- Plate that carries a robot's lift column; 100 a year. Datum: column axis, x right, y aft.
- Column foot 130 × 160 mm, M8 threads at (±52.5, ±67.5). Overturning moment 270 N·m in any direction.
- Stands on M6 pillars at (±195, ±70), and at x = −110, 0, 110 on y = −247 and 277.
- Cowl on top: foot 580 × 744 mm, corner radius 60; its M4 posts at (±104, ±70).
- Beneath, a 1.9 mm sheet wall, 470 × 690 mm outside, radius 40, is held by its top edge.
- Scanners hang at (−190, −300) and (190, 300), turned 45°: M5 on a 44 mm square. From the first, 1.9 mm screens run at −12° and 102° from x, 50 to 192 mm out; the second mirrors it through the datum.
- An electronics shelf 338 × 122 mm at y = −150, and battery packs 300 × 122 mm at y = 150, must lift out.
- Column cables pass at (−22, −48), in a 32 mm grommet.

The plate has to be open enough for the packs and the shelf to lift out, yet stiff under the column. Two openings of 346 × 126 mm leave a 174 mm wide bridge between them, and the column stands on it.

If the four near pillars took a sideways 270 N·m alone, they would push with 692 N at 390 mm spacing. That bends the bridge with 90 N·m at the column's edge. At 12.7 mm thick the stress is 19 MPa. Half the thickness would give four times the stress and eight times the flex, and any tilt here is magnified at the arms.

I use 6061 plate. The outline and openings are laser-cut; the router then adds the holes and the grooves underneath. The grooves are 3.2 mm wide and 3 mm deep, and hold the sheet wall and screens without screws. The edge follows the cowl's foot. All screw holes are plain, so the threads lie in the neighbours.

The part in build123d (millimetres):

```python
"""Table. The plate that carries the column; its edge is the dark line under the cowl."""

import math
from types import SimpleNamespace as Sizes
from build123d import *

TABLE_Z = 257
TABLE_T = 12.7
TABLE_TOP = TABLE_Z + TABLE_T
STAGE = 250  # stroke of each of the two lift stages
CLEAR = {1.6: 1.8, 2: 2.4, 2.5: 2.9, 3: 3.4, 4: 4.5, 5: 5.5, 6: 6.6, 8: 9}
COUNTERBORE = {1.6: 3.5, 2: 4.4, 2.5: 5.1, 3: 6.5, 4: 7.8, 5: 9.5, 6: 11, 8: 14.5}
CUT = Mode.SUBTRACT
XY = Plane.XY
XZ = Plane.XZ


def loop(corners):
    """A closed wire through corners (x, y) or (x, y, radius)."""
    points, runs = [Vector(c[0], c[1]) for c in corners], []
    for k, (p, corner) in enumerate(zip(points, corners)):
        radius = corner[2] if len(corner) > 2 else 0
        if not radius:
            runs.append((p,))
            continue
        a, b = (points[k - 1] - p).normalized(), (points[(k + 1) % len(points)] - p).normalized()
        half = math.acos(a.dot(b)) / 2
        reach = radius / math.tan(half)
        runs.append((p + a * reach, p + (a + b).normalized() * (radius / math.sin(half) - radius), p + b * reach))
    edges = []
    for run, following in zip(runs, runs[1:] + runs[:1]):
        if len(run) == 3:
            edges.append(Edge.make_three_point_arc(*run))
        if (following[0] - run[-1]).length > 1e-6:
            edges.append(Edge.make_line(run[-1], following[0]))
    return Wire(edges)


def outline(corners):
    return Face(loop(corners))


def oblong(x0, x1, y0, y1, radius=0):
    return [(x0, y0, radius), (x1, y0, radius), (x1, y1, radius), (x0, y1, radius)]


def centred(width, height, radius=0, at=(0, 0)):
    return oblong(at[0] - width / 2, at[0] + width / 2, at[1] - height / 2, at[1] + height / 2, radius)


def inset(corners, by):
    """Anticlockwise corners with each side moved inward; by is one distance, or one for the side after each corner."""
    by, moved = by if isinstance(by, list) else [by] * len(corners), []
    for k, c in enumerate(corners):
        p, before, after = (Vector(*corners[i % len(corners)][:2]) for i in (k, k - 1, k + 1))
        a, b = (p - before).normalized(), (after - p).normalized()
        bend = a.cross(b).Z
        q = p + (b * by[k - 1] - a * by[k]) / bend
        radius = c[2] if len(c) > 2 else 0
        moved.append((q.X, q.Y, radius and max(radius - math.copysign(min(by[k - 1], by[k]), bend) * math.copysign(1, by[k]), 1)))
    return moved


def disc(d, at=(0, 0)):
    return Face(Wire.make_circle(d / 2, Plane((*at, 0))))


def four(x, y, at=(0, 0)):
    return [(at[0] + sx * x, at[1] + sy * y) for sx in (-1, 1) for sy in (-1, 1)]


def pad(sketch, start, end, plane=XY, mode=Mode.ADD):
    """Extrudes a face, or a list of corners, between two heights above a plane."""
    face = sketch if not isinstance(sketch, list) else outline(sketch)
    extrude(plane.offset(start) * face, amount=end - start, dir=plane.z_dir, mode=mode)


def pocket(sketch, start, end, plane=XY):
    pad(sketch, start, end, plane, CUT)


def seats(plane, height, spots, side=1):
    """Places on a face at that height, with z out of the metal: along the plane's normal, or against it for side -1."""
    return [plane.location * Pos(x, y, height) * Rot(0 if side > 0 else 180, 0, 0) for x, y in spots]


def drilled(places, *steps):
    """Holes of steps (diameter, depth), or (diameter, depth, diameter at that depth) for a cone."""
    profile, top = [(0, 0)], 0
    for d, depth, *cone in steps:
        for point in ((d / 2, -top), ((cone[0] if cone else d) / 2, -depth)):
            if point != profile[-1]:
                profile.append(point)
        top = depth
    drill = Solid.revolve(XZ * outline(profile + [(0, -top)]), 360, Axis.Z)
    add([drill.moved(p) for p in places], mode=CUT)


def cleared(places, m, depth, counterbore=0):
    drilled(places, *([(COUNTERBORE[m], counterbore)] if counterbore else []), (CLEAR[m], depth))


def slot(a, b, width):
    """Corners of a round-ended slot between two centres."""
    along = (Vector(*b) - Vector(*a)).normalized() * (width / 2)
    across = Vector(-along.Y, along.X)
    return [(p.X, p.Y, width / 2) for p in (Vector(*a) - along - across, Vector(*b) + along - across, Vector(*b) + along + across, Vector(*a) - along + across)]


def flat(corners, *openings):
    """A blank: an outline less openings, each a list of corners or (diameter, centres)."""
    wires = [w for o in openings for w in ([loop(o)] if isinstance(o, list) else [disc(o[0], at).outer_wire() for at in o[1]])]
    return Face(loop(corners), wires)


def column_tube(width, corner, inner_corner, m, bottom, top):
    half, deep = width / 2, width / 2 + 15
    port = (corner + inner_corner + 2 * TUBE_T) / 4
    return Sizes(half=half, deep=deep, corner=corner, inner_corner=inner_corner, m=m, bottom=bottom, top=top, length=top - bottom, ports=four(half - port, deep - port))


TUBE_T = 3
CARRIER_Z = 1047
NUT_FLANGE = 10
NUT_PLATE_T = 12.7
NUT_SEAT = CARRIER_Z - STAGE - NUT_FLANGE
LOWER = column_tube(130, 15, 29, 8, TABLE_TOP, NUT_SEAT - NUT_PLATE_T)
TABLE_WAY, TABLE_WAY_D = (-22, -48), 32
COWL_W = 580
COWL_L = 744
COWL_R = 60
COWL_POSTS = four(104, 70)
WEB_Y = 220
REAR_WEB_Y = 250
PILLAR_XS = (-110, 0, 110)
PILLAR_OUT = 27
PILLARS = [(x, y) for x in PILLAR_XS for y in (-WEB_Y - PILLAR_OUT, REAR_WEB_Y + PILLAR_OUT)]
INNER_PILLARS = four(195, 70)  # beside the column; these are screwed into the deck
WAIST_W, WAIST_L, WAIST_R, WAIST_T, WAIST_SET = 470, 690, 40, 1.9, 3
WAIST_LINE = inset(centred(WAIST_W, WAIST_L, WAIST_R), WAIST_T / 2)
SCANNER_IN = 45
SCANNER_AT, SCANNER_SCREWS = (SCANNER_IN - WAIST_W / 2, SCANNER_IN - WAIST_L / 2), four(22, 22)
SCANNER = Pos(*SCANNER_AT, TABLE_Z) * Rot(0, 0, -45)  # -y looks out at the corner
SLIT_REACH = 190
SCREEN_LEAN = 12
SCREEN_END = SLIT_REACH + 2
SCREEN_HEAD = 50
SCREENS = [SCANNER * Rot(0, 0, 90 + way * (45 + SCREEN_LEAN)) for way in (-1, 1)]  # x runs along the edge of the field
BAY_Y = 150


def both_ends(spots):
    return [*spots, *((-x, -y) for x, y in spots)]


def on_floor(place, spots):
    return [tuple((place * Pos(*at)).position)[:2] for at in spots]


def waist_groove(start, end):
    pocket(flat(inset(WAIST_LINE, -1.6), inset(WAIST_LINE, 1.6)), start, end)


def screen_ways(root):
    """The ends of the grooves that the screens stand in."""
    return [ends for place in SCREENS for ends in zip(*(both_ends(on_floor(place, [(x, 0)])) for x in (root + 1.2, SCREEN_END - 1.2)))]


def screen_grooves(root, start, end):
    for ends in screen_ways(root):
        pocket(slot(*ends, 3.2), start, end)


TABLE_OPENINGS = [centred(346, 126, 6, (0, y)) for y in (-BAY_Y, BAY_Y)]

with BuildPart() as table:
    pad(flat(centred(COWL_W, COWL_L, COWL_R), *TABLE_OPENINGS, (TABLE_WAY_D, [TABLE_WAY])), 0, TABLE_T)
    waist_groove(0, WAIST_SET)
    screen_grooves(SCREEN_HEAD, 0, WAIST_SET)
    cleared(seats(XY, 0, both_ends(on_floor(SCANNER, SCANNER_SCREWS)), -1), 5, TABLE_T)
    cleared(seats(XY, 0, LOWER.ports, -1), 8, TABLE_T)
    cleared(seats(XY, 0, PILLARS + INNER_PILLARS, -1), 6, TABLE_T)
    cleared(seats(XY, 0, COWL_POSTS, -1), 4, TABLE_T)

result = table.part
```
